- Seals the foot of an antenna mast on a robot's sheet-metal roof.
- Mast foot: flat, 60 x 60, corners of radius 4.
- Roof: 2 mm welded and painted aluminium with a 5 mm brace below, parallel to the foot but not perfectly flat.
- Four M6 screws on a 28 x 28 square. Round each lies a steel shim, 12 outside and 1 thick, which carries the clamping force and sets the gap.
- The antenna cable passes the centre in a rubber bush, 14.5 outside, which is pressed into a 14 hole in the foot.
- Rain, sun and wind; pulls on the mast go through the shims.
- Quantity: 200 a year.

Since the shims carry the screws' force, this piece only has to fill a 1 mm gap against a roof that welding has left slightly uneven. Solid rubber would need much more force to fill the low spots. Closed-cell foam follows the waves, so I take it 1.5 thick and let it be squeezed by a third.

The outline is the foot's own, 60 x 60 with corners of 4, so no ledge is left to hold water.

The four screw holes are 12, the shims' diameter. The foam holds the shims in place while the mast is set down, and none of it lies under them. Outside each shim 10 mm of foam remain to the edge, and 6.5 mm toward the middle hole, which is 14.5 like the bush, so that the bush just fills it without pushing the foam aside. It is laser-cut from sheet.

The part in CadQuery (millimetres):

```python
"""Mast gasket."""

import cadquery as cq

GASKET_T = 1
FOAM_T = 1.5
SHIMS = {d: (d + 0.1, outside, GASKET_T) for d, outside in ((3, 6), (4, 8), (5, 10), (6, 12), (8, 14))}  # they lie in the foam, and take the screws' force
MAST_FOOT = (60, 8)
MAST_GRID = 28
MAST_BUSH = (14, 10, 16)

gasket = (
    cq.Workplane("XY")
    .box(MAST_FOOT[0], MAST_FOOT[0], FOAM_T, centered=(True, True, False))
    .edges("|Z")
    .fillet(4)
    .faces(">Z")
    .workplane(origin=(0, 0, FOAM_T))
    .hole(MAST_BUSH[0] + 0.5)
    .faces(">Z")
    .workplane(origin=(0, 0, FOAM_T))
    .rarray(MAST_GRID, MAST_GRID, 2, 2)
    .hole(SHIMS[6][1])
)

result = gasket
```
